In a sheet-stamping machine A4 paper climbs through a half turn, and this part forms the outside of that turn on a door that folds away to clear jams. About the turn's centre, with angles up from the rear, the inner guide has a radius of 51.0 mm; paper arrives from a guide that ends at radius 53.6, -50 degrees, and leaves into a mouth at radius 56.6, 61.5 degrees. Two 16 mm rollers, 20 wide and centred 40 mm either side of the middle, press in from outside at 0 degrees to radius 51.7. The door's cheeks are 238 mm apart inside, with screw holes 48.5 mm behind and 39.0 below the centre, and 36.9 behind and 46.9 above; nothing may stand over 50.7 mm above the centre, or it hits motors as the door swings. Make 400 a year.

Paper rubs along this face for the machine's whole life, and paint would wear through. Bare 304, 0.8 mm thick, stays smooth without a coating.

The face has a radius of 53.5 mm, which leaves the sheet a 2.5 mm gap. The arc runs from -30 to 48 degrees. A straight lead-in of 18 mm before it starts at radius 56.5, outside the end of the guide below, so a leading edge cannot catch. A 12 mm flat after it ends inside the next mouth.

Two windows, 46 mm wide and 20 degrees long, let the rollers through with room for their lift. Four tabs turn outward to the door's cheeks, with pilot holes for tapping screws. The upper two are cut off level at 50.7 mm so that they swing past the motors. The tabs are bent while the blank is flat, and the arc is rolled last.

The model, in CadQuery:

```python
"""Outer guide. The outside of the turn; it opens with the jam door.

x runs across from the middle, y to the rear and z up; the turn's centre lies at y = 330, z = 106.3.
"""

import math
import cadquery as cq

FOIL = 0.8
THIN = 1
PILOT = 2.3  # for ST2.9 tapping screws
SIDES = (-1, 1)
BAY = 140  # from the middle to each side plate
BELT_PITCH = 2
SMALL = 20
TURN_BELT = 79


def pitch_radius(teeth):
    return teeth * BELT_PITCH / (2 * math.pi)


def belt_span(belt, first, second):
    """The distance between two pulleys that a belt of so many teeth sets."""
    free = (belt - (first + second) / 2) * BELT_PITCH
    return (free + math.sqrt(free**2 - 8 * (pitch_radius(second) - pitch_radius(first)) ** 2)) / 4


PATH_Z = 158
REG_Y = 330
TYRE_D = 20
AXES_R = belt_span(TURN_BELT, SMALL, SMALL) / math.sqrt(2)
PATH_R = AXES_R + TYRE_D / 2
TURN_Z = PATH_Z - PATH_R
OUTER_R = PATH_R + 1.8
WINDOW_X, WINDOW_ANGLE = (26, 72), 10
DOOR_ARC, DOOR_LEADS = (-30, 48), (18, 12)  # the outer guide's arc, and the flats before and after it
DOOR_HALF = 120
DOOR_CHEEK_TOP = 157


def on_turn(angle, along=0, out=0):
    """(y, z) from where a flat touches the turn's outer face at an angle: along the sheet's way, and outward."""
    c, s = math.cos(math.radians(angle)), math.sin(math.radians(angle))
    radius = OUTER_R + out
    return REG_Y + radius * c - along * s, TURN_Z + radius * s + along * c


DOOR_GUIDE_SCREWS = [on_turn(DOOR_ARC[0], -9.5, 8), on_turn(DOOR_ARC[1], 4, 6)]


def end_tab(way, angle, length, height, t, half, corner=2):
    """The tab at the +x end of a flat, folded square to the sheet, by which the guide is screwed to the door's cheek."""
    a = math.radians(angle)
    start = on_turn(angle, way * 0.5)
    plane = cq.Plane(origin=(half, *start), xDir=(-1, 0, 0), normal=(0, math.sin(a), -math.cos(a)))
    outer_mid = 2 * t - 2 * t * math.sqrt(0.5)
    inner_mid = 2 * t - t * math.sqrt(0.5)
    return (
        cq.Workplane(plane)
        .moveTo(0, height)
        .lineTo(0, 2 * t)
        .threePointArc((outer_mid, outer_mid), (2 * t, 0))
        .lineTo(2 * t, t)
        .threePointArc((inner_mid, inner_mid), (t, 2 * t))
        .lineTo(t, height)
        .close()
        .extrude(-way * (length - 0.5))
        .edges("|X")
        .fillet(corner)
    )


half = DOOR_HALF - THIN
first, last = DOOR_ARC
middle = (first + last) / 2
guide = (
    cq.Workplane("YZ")
    .moveTo(*on_turn(first, -DOOR_LEADS[0]))
    .lineTo(*on_turn(first))
    .threePointArc(on_turn(middle), on_turn(last))
    .lineTo(*on_turn(last, DOOR_LEADS[1]))
    .lineTo(*on_turn(last, DOOR_LEADS[1], FOIL))
    .lineTo(*on_turn(last, 0, FOIL))
    .threePointArc(on_turn(middle, 0, FOIL), on_turn(first, 0, FOIL))
    .lineTo(*on_turn(first, -DOOR_LEADS[0], FOIL))
    .close()
    .extrude(half - 2 * FOIL, both=True)
)

# windows for the rollers
window = (
    cq.Workplane("YZ", origin=(WINDOW_X[0], 0, 0))
    .polyline([(REG_Y, TURN_Z), on_turn(-WINDOW_ANGLE, 0, 10), on_turn(WINDOW_ANGLE, 0, 10)])
    .close()
    .extrude(WINDOW_X[1] - WINDOW_X[0])
)
guide = guide.cut(window).cut(window.mirror("YZ"))

for way, angle, length in zip(SIDES, DOOR_ARC, DOOR_LEADS):
    tab = end_tab(way, angle, length, 13, FOIL, half)
    guide = guide.union(tab).union(tab.mirror("YZ"))

# the upper tabs swing past the head motors
guide = guide.cut(
    cq.Workplane("XY", origin=(0, REG_Y, DOOR_CHEEK_TOP)).box(2 * BAY, 4 * OUTER_R, 20, centered=(True, True, False))
)

guide = guide.cut(cq.Workplane("YZ").pushPoints(DOOR_GUIDE_SCREWS).circle(PILOT / 2).extrude(BAY, both=True))

result = guide
```
